Floor and front wall of a 7 kg rack controller. Datum, in mm: x rearward from the front panel's back face, y from centre, right seen from behind, z up from the case underside.

- Skins: y ±95.5, z 1.5 to 109.5. M3 each side at x/z 10/20, 10/76, 10/100, 75/11, 201.5/11, 328/11; cover M4 at x/y 8/0.
- Rear panel: x 401.5, side flanges from x 383.
- Front panel: M3 at y/z ±86/10.5, ±86/100.5. Fascia studs pass through ±86/27.5, ±86/83.5; its 156 x 78 board, centred at z 55.5, enters from the front.
- Control board, lowered vertically to z 6.5, sockets reaching x 404: M3 at x 134/250/370, y 0/±66; x 389, y −85/−36/−22.2/2.8.
- Deck at z 25.5: M4 at x/y 146/±75, 303/−50, 325/75.
- Feet: M3 at x 40/360, y ±78; 69 N total.
- Plug push: 100 N forward through deck.
- Earth path below 0.1 ohm; dry.
- 1,500 a year.

The control board, deck and skins locate from this part, so floor and front wall are one 1.2 mm galvanised sheet, turret-punched and folded. Bare zinc conducts at the joints and suffices in dry air, so nothing is painted or masked.

The rear stays open. The control board's sockets reach past the rear panel, and a fixed wall there would stop the board dropping straight in.

Two 16 mm lips stiffen the floor. With 69 N midway between feet 320 mm apart, a flat floor (I = 185 x 1.2³ / 12 = 27 mm⁴) would sag 69 x 320³ / (48 x 210,000 x 27) = 8 mm. The lips raise I to roughly 2,600 mm⁴, for about 0.1 mm. They stop 3 mm short of the front and rear side flanges, which lie in the same plane.

The 160 x 82 mm window clears the fascia's board by 2 mm all round. Plug push presses the front wall against the front panel. Round holes take pressed-in nuts and standoffs, or pass the fascia studs.

The model, in CadQuery:

```python
"""Chassis."""

import cadquery as cq

LENGTH, WIDTH, HEIGHT = 403, 194, 111
SKIN, STEEL, BACK = 1.5, 1.2, 1.5  # thickness and inside bend radius of covers, inner sheets and rear panel
INSIDE, CEILING = WIDTH / 2 - SKIN, HEIGHT - SKIN
FLANGE, FLANGE_HEIGHT, TOP_FLANGE, LIP, RELIEF, PLAY = 20, 100, 14.5, 16, 3, 0.3
TOP_SCREWS = [(8, 0), (392, 49.5)]
COVER_SCREWS = [(x, 100) for x in (10, LENGTH - 10)]  # (x, z) on both sides
SIDE_SCREWS = [(x, z) for x in (10, LENGTH - 10) for z in (20, 76)] + [(x, 11) for x in (75, LENGTH / 2, LENGTH - 75)]
FEET = [(x, y) for x in (40, 360) for y in (-78, 78)]
CLEAR = {2.5: 2.7, 3: 3.4, 4: 4.5}  # holes by thread size
CLINCH = {3: 4.2, 4: 5.4}
STANDOFF = {3: 4.2, 4: 7.1}
PANEL_WINDOW = (160, 82)
PANEL_SCREWS = [(x, y) for x in (-86, 86) for y in (-45, 45)]
FASCIA_STUDS = [(x, y) for x in (-86, 86) for y in (-28, 28)]
REMOTE_AT = (-60.5, 13.6)
RS485_AT = (-9.7, 14.4)
DSUB_PITCH = 25
REMOTE_PITCH = 49
SOCKET_SETBACK = 14
PILLARS = [(146, -75), (146, 75), (303, -50), (325, 75)]
DECK_END = LENGTH - BACK
CONTROL_HOLES = [(x, y) for x in (134, 250, 370) for y in (-66, 0, 66)]
AFT = (1, 0, 0)
FORE = (-1, 0, 0)
LEFT = (0, -1, 0)
UP = (0, 0, 1)
DOWN = (0, 0, -1)
FRONT = cq.Plane(origin=(0, 0, HEIGHT / 2), xDir=LEFT, normal=FORE)


def pair(at, pitch):
    return [(at[0] + side * pitch / 2, at[1]) for side in (-1, 1)]


REMOTE_LOCKS = [(LENGTH - SOCKET_SETBACK, y) for y, _ in pair(REMOTE_AT, REMOTE_PITCH)]
RS485_LOCKS = [(LENGTH - SOCKET_SETBACK, y) for y, _ in pair(RS485_AT, DSUB_PITCH)]
CHASSIS_NUTS = [point for point in SIDE_SCREWS + COVER_SCREWS if point[0] < LENGTH - FLANGE]
FLOOR_HOLES = [(CLINCH[3], FEET), (STANDOFF[3], CONTROL_HOLES + REMOTE_LOCKS + RS485_LOCKS), (STANDOFF[4], PILLARS)]
WALL_HOLES = [(CLINCH[3], PANEL_SCREWS), (CLEAR[3], FASCIA_STUDS)]


def flange(corner, back, leg, width, reach, t=STEEL):
    """A right-angle bend and its leg; corner is the middle of the outer mould line, back points into the plate."""
    plane = cq.Plane(origin=corner, xDir=back, normal=cq.Vector(back).cross(cq.Vector(leg)))
    return (
        cq.Workplane(plane)
        .moveTo(2 * t, 0)
        .lineTo(4 * t, 0)
        .lineTo(4 * t, t)
        .lineTo(2 * t, t)
        .tangentArcPoint((t, 2 * t), relative=False)
        .lineTo(t, reach)
        .lineTo(0, reach)
        .lineTo(0, 2 * t)
        .tangentArcPoint((2 * t, 0), relative=False)
        .close()
        .extrude(width / 2, both=True)
    )


floor = (DECK_END - PLAY - RELIEF, 2 * (INSIDE - RELIEF))
part = (
    cq.Workplane("XY", origin=(RELIEF, 0, SKIN))
    .box(*floor, STEEL, centered=(False, True, False))
    .union(flange((0, 0, SKIN), AFT, UP, floor[1], CEILING - RELIEF - SKIN))
    .union(flange((0, 0, CEILING), DOWN, AFT, floor[1], TOP_FLANGE))
)
for side in (-1, 1):
    part = part.union(
        flange((LENGTH / 2, side * INSIDE, SKIN), (0, -side, 0), UP, LENGTH - 2 * (FLANGE + RELIEF), LIP)
    ).union(flange((0, side * INSIDE, HEIGHT / 2), (0, -side, 0), AFT, FLANGE_HEIGHT, FLANGE))

part = part.cut(cq.Workplane(FRONT).rect(*PANEL_WINDOW).extrude(-STEEL))
for diameter, points in WALL_HOLES:
    part = part.cut(cq.Workplane(FRONT).pushPoints(points).circle(diameter / 2).extrude(-STEEL))
for diameter, points in FLOOR_HOLES:
    part = part.cut(
        cq.Workplane("XY", origin=(0, 0, SKIN)).pushPoints(points).circle(diameter / 2).extrude(STEEL)
    )
part = part.cut(cq.Workplane("XZ").pushPoints(CHASSIS_NUTS).circle(CLINCH[3] / 2).extrude(INSIDE, both=True))
part = part.cut(
    cq.Workplane("XY", origin=(0, 0, CEILING)).pushPoints(TOP_SCREWS[:1]).circle(CLINCH[4] / 2).extrude(-STEEL)
)

result = part
```
